- **Job:** join two neighbouring output terminals of a transformer, to set its voltage. It is pushed in and pulled out from above with no screw to loosen, and must not lose contact in a vibrating cabinet.
- **Terminals:** brass bars 1.5 mm thick at 18.5 mm pitch, each with a hole 3.8 mm long in the direction of the pitch and 1.8 mm wide. In one setting, two of these parts stand side by side in the same pair of holes.
- **Heights from the bars' underside:** the wall between the bars has a seat at 15 mm, in a notch 2 mm wide. A cover closes the space above at 27.5 mm and should keep the part from working upward. Below the bars, 15 mm is free.
- **Current:** 2.7 A continuous.
- **Quantity:** 40,000 a year.

Two parts must share a hole 1.8 mm wide, so the sheet is 0.8 mm thick and all the springing happens in its own plane. Stamping then makes the whole part, with no bends.

Each leg is split into two springs, 1.5 mm wide with 1.2 mm between them. They measure 4.2 mm across, so the 3.8 mm hole bends each by 0.2 mm. Contact lies about 12.7 mm below the root: 3 x 110,000 x 0.225 x 0.2 / 12.7³ = 7 N on each spring. Bending stress is 7 x 12.7 / 0.3, about 300 MPa. Hard phosphor bronze holds that for good, where soft copper would set. It is tinned for contact.

A leg has 2.4 mm², so 2.7 A is a light load. The tips taper to find the hole.

The bridge rests on the seat and rises 12 mm, to 0.5 mm below the cover, with a 4 mm eye to pull it by.

The model, in FreeCAD:

```python
"""Coupling link. Z counts from 21 mm below the bars' underside, so the seat at 15 mm lies at Z = 36."""

import FreeCAD as App
import Part
from FreeCAD import Vector

PITCH = 18.5
COUPLER_T = 0.8
COUPLER_Z = (18, 34.5, 36, 48)  # tips, roots of the springs, underside and top of the bridge
SPRING_W, SPRING_GAP, SPRING_LEAD, PULL_D = 1.5, 1.2, (0.6, 2.5), 4  # each spring is bent 0.2 and presses with 7 N


def coupler_outline():
    """A bridge with two split legs, in Y and Z."""
    (tip, root, seat, top), (lead, lead_h) = COUPLER_Z, SPRING_LEAD
    inner, outer = SPRING_GAP / 2, SPRING_GAP / 2 + SPRING_W
    spring = [(outer, tip + lead_h), (outer - lead, tip), (inner, tip), (inner, root)]
    leg = [(outer, top), *spring, *[(-y, z) for y, z in spring[::-1]], (-outer, seat)]
    side = [(PITCH / 2 + y, z) for y, z in leg]
    return side + [(-y, z) for y, z in side[::-1]]


points = [Vector(-COUPLER_T / 2, y, z) for y, z in coupler_outline()]
plate = Part.Face(Part.makePolygon(points + points[:1]))
coupler = plate.extrude(Vector(COUPLER_T, 0, 0))
corners = [e for e in coupler.Edges if e.BoundBox.XLength > COUPLER_T / 2]
coupler = coupler.makeFillet(COUPLER_T / 2, corners)

# eye to pull it by
eye = Part.makeCylinder(PULL_D / 2, COUPLER_T + 2, Vector(-COUPLER_T / 2 - 1, 0, COUPLER_Z[-1] - PULL_D), Vector(1, 0, 0))
coupler = coupler.cut(eye)

result = coupler
Part.show(result)
```
